The last gear of a steering servo also carries the steering horn. Millimetres on its axis, z from the case seam:

- Driver: hardened, 15 teeth, module 0.4, 20 degrees, shift +0.3; 11 away, z 2.4 to 6. Ratio 40:15.
- Horn: 25-tooth spline, 5.9 across, z 11.4 to 15.9, M3 screw.
- Upper bearing: 6x10x2.5 from z 8.2; the shaft slides in it.
- Lower bearing: 5x11x3 from z 0.6, its inner ring on a fixed post. Hold its outer ring; its 13 to 20 microns of play must not vanish.
- Sensor key: 3.2x4.8, corners 0.9, z 4.0 to 6.8.
- Stops: fixed faces from z 6 to 9.2, radius 5.4 outward, met 95 degrees either side of neutral.
- Room: radius 8.6; above z 6, a wheel 14.84 across turns on the driver's axis.

Stall: 1.47 N m, with 74 N sideways at z 13.9. Make 100,000 yearly.

Teeth, spline, stop lug and a blind key pocket in one piece would take many cuts. At 100,000 a year metal injection moulding forms them together. The M3 thread is tapped afterwards and the bearing seats are ground.

The wheel has 40 teeth with a shift of -0.3. They carry 1.47 N m / 8 mm = 184 N, so I use 16MnCr5, case-hardened on the wheel, with nickel plating against rust.

A hub under the wheel takes the lower bearing, which puts it close to the tooth load. The seat is 10.99 mm over the plating, only 0.01 mm tight, so the bearing keeps some play. A relieved floor touches just the outer ring.

The upper journal is 5.99 mm and slides. A collar ends 0.2 mm below that bearing as end play.

The lug is 2 mm wide and reaches z 7.8, so it overlaps the stops by 1.8 mm.

At the spline's root, round the M3 hole, torsion is about 54 MPa.

CAD program (build123d, mm):

```python
"""Output gear."""

import math
from build123d import *

LONG_DRAFT = 0.5
LEAD_IN = 0.3
OUTPUT_WHEEL = (0.4, 40, -0.3, 0.04)
PRESSURE_ANGLE = 20
TOPPING = 0.15  # modules off the diameter of pinions under 12 teeth, to leave a land at the tip
OUTPUT_WHEEL_Z = (2.2, 5.6)
CHAMFER = 0.3
SPLINE_TEETH, SPLINE_D, SPLINE_ROOT_D = 25, 5.9, 5.35  # 25T servo horn spline
SPLINE_Z, TIP_Z, TIP_CHAMFER = 11.4, 15.9, 0.5
HORN_THREAD, HORN_TAP_DRILL, HORN_THREAD_L, HORN_DRILL_L, HORN_SINK = 3, 2.5, 5, 6.5, 3.6  # M3 horn screw
JOURNAL_D, COLLAR_D, END_PLAY = 5.99, 6.6, 0.2  # the plated journal slides in the upper bearing
UPPER_BEARING_Z = 8.2
LOWER_BEARING, LOWER_BEARING_Z, HUB_D = (5, 11, 3), 0.6, 13.6  # 618/5, in a hub under the wheel: 190 N at stall, of 280 N static rating
LOWER_SEAT_D = LOWER_BEARING[1] - 0.01
RING_RELIEF = 0.2  # a seat's floor touches the outer ring only
LUG_W, LUG_Z = 2, 7.8  # the lug that meets the stops
KEY_W, KEY_L, KEY_R, KEY_H = 3.2, 4.8, 0.9, 2.8  # width, length and corners are the pocket's
KEY_Z = LOWER_BEARING_Z + LOWER_BEARING[2] + 2 * RING_RELIEF
KEY_LEAD_IN = 0.2
BASE = (Align.CENTER, Align.CENTER, Align.MIN)


def level(z):
    return Plane.XY.offset(z)


def tip_d(gear):
    module, count, shift, _ = gear
    return module * (count + 2 + 2 * shift - (TOPPING if count < 12 else 0))


def root_d(gear):
    module, count, shift, _ = gear
    return module * (count - 2.5 + 2 * shift)


def teeth(gear, outside=None):
    """A spur gear's section with a tooth on +x; outside cuts the teeth short. Each flank is one arc through three points of its involute"""
    module, count, shift, backlash = gear
    alpha = math.radians(PRESSURE_ANGLE)
    base, root, tip = module * count / 2 * math.cos(alpha), root_d(gear) / 2, (outside or tip_d(gear)) / 2
    involute = lambda a: math.tan(a) - a
    at_base = (math.pi / 2 + 2 * shift * math.tan(alpha) - backlash / module) / count + involute(alpha)
    half = lambda r: at_base - involute(math.acos(min(base / r, 1)))
    polar = lambda r, a: (r * math.cos(a), r * math.sin(a), 0)
    start, pitch = max(base, root), 2 * math.pi / count
    edges = []
    for a in (k * pitch for k in range(count)):
        for side in (-1, 1):
            edges.append(Edge.make_three_point_arc(*(polar(r, a + side * half(r)) for r in (start, (start + tip) / 2, tip))))
            if start > root:
                edges.append(Edge.make_line(polar(root, a + side * at_base), polar(start, a + side * at_base)))
        edges.append(Edge.make_three_point_arc(*(polar(tip, a + side * half(tip)) for side in (-1, 0, 1))))
        edges.append(Edge.make_three_point_arc(polar(root, a + half(root)), polar(root, a + pitch / 2), polar(root, a + pitch - half(root))))
    face = Face(Wire.combine(edges)[0])
    return face if face.normal_at().Z > 0 else -face


def turned(profile):
    """The half section of a turned piece, from (diameter, z) points."""
    with BuildSketch(Plane.XZ, mode=Mode.PRIVATE) as section:
        with BuildLine():
            Polyline([(d / 2, z) for d, z in profile], close=True)
        make_face()
    return section.sketch


def spline_outline():
    """The corners of the horn spline: V teeth with a land of a fifth of the pitch at tip and root."""
    pitch = 2 * math.pi / SPLINE_TEETH
    tooth = [(SPLINE_ROOT_D, -0.4), (SPLINE_D, -0.1), (SPLINE_D, 0.1), (SPLINE_ROOT_D, 0.4)]
    return [(d / 2 * math.cos((k + share) * pitch), d / 2 * math.sin((k + share) * pitch)) for k in range(SPLINE_TEETH) for d, share in tooth]


def output_blank(stock=0):
    """The output gear without the horn screw's hole; stock is what the two bearing seats keep for grinding, a side."""
    low, high = OUTPUT_WHEEL_Z
    collar_z, floor = UPPER_BEARING_Z - END_PLAY, LOWER_BEARING_Z + LOWER_BEARING[2]
    journal_d, seat_d = JOURNAL_D + 2 * stock, LOWER_SEAT_D - 2 * stock
    with BuildPart(mode=Mode.PRIVATE) as gear:
        # Shaft and horn spline
        revolve(turned([(0, TIP_Z), (SPLINE_D - 2 * TIP_CHAMFER, TIP_Z), (SPLINE_D, TIP_Z - TIP_CHAMFER), (SPLINE_D, SPLINE_Z), (journal_d, SPLINE_Z - CHAMFER),
                        (journal_d, collar_z), (COLLAR_D, collar_z), (COLLAR_D, high), (0, high)]), Axis.Z)
        with BuildSketch(level(SPLINE_Z)):
            Circle(SPLINE_D)
            Polygon(*spline_outline(), align=None, mode=Mode.SUBTRACT)
        extrude(amount=TIP_Z - SPLINE_Z, mode=Mode.SUBTRACT)
        # Wheel and stop lug
        extrude(Pos(0, 0, low) * teeth(OUTPUT_WHEEL), high - low)
        with BuildSketch(level(high)):
            Rectangle(tip_d(OUTPUT_WHEEL), LUG_W, align=(Align.MIN, Align.CENTER))
            Circle(tip_d(OUTPUT_WHEEL) / 2, mode=Mode.INTERSECT)
        extrude(amount=LUG_Z - high, taper=LONG_DRAFT)
        # Hub with the lower bearing's seat, and the sensor key's pocket
        with Locations((0, 0, LOWER_BEARING_Z)):
            Cylinder(HUB_D / 2, low - LOWER_BEARING_Z, align=BASE)
            Cylinder(seat_d / 2, LOWER_BEARING[2], align=BASE, mode=Mode.SUBTRACT)
            Cone(LOWER_SEAT_D / 2 + LEAD_IN, seat_d / 2, LEAD_IN + stock, align=BASE, mode=Mode.SUBTRACT)
            Cylinder(LOWER_SEAT_D / 2 - 0.6, LOWER_BEARING[2] + RING_RELIEF, align=BASE, mode=Mode.SUBTRACT)
        with BuildSketch(level(floor)):
            RectangleRounded(KEY_W, KEY_L, KEY_R)
        extrude(amount=KEY_Z + KEY_H - floor, mode=Mode.SUBTRACT)
        chamfer(gear.faces().filter_by(Plane.XY).filter_by_position(Axis.Z, floor + 0.1, KEY_Z)[0].inner_wires()[0].edges(), KEY_LEAD_IN)
    return gear.part


point = HORN_TAP_DRILL / 2 / math.tan(math.radians(59))
with BuildPart() as gear:
    add(output_blank())
    # Thread of the horn screw
    revolve(turned([(0, TIP_Z), (HORN_SINK, TIP_Z), (HORN_THREAD, TIP_Z - (HORN_SINK - HORN_THREAD) / 2), (HORN_THREAD, TIP_Z - HORN_THREAD_L), (HORN_TAP_DRILL, TIP_Z - HORN_THREAD_L),
                    (HORN_TAP_DRILL, TIP_Z - HORN_DRILL_L), (0, TIP_Z - HORN_DRILL_L - point)]), Axis.Z, mode=Mode.SUBTRACT)

result = gear.part
```
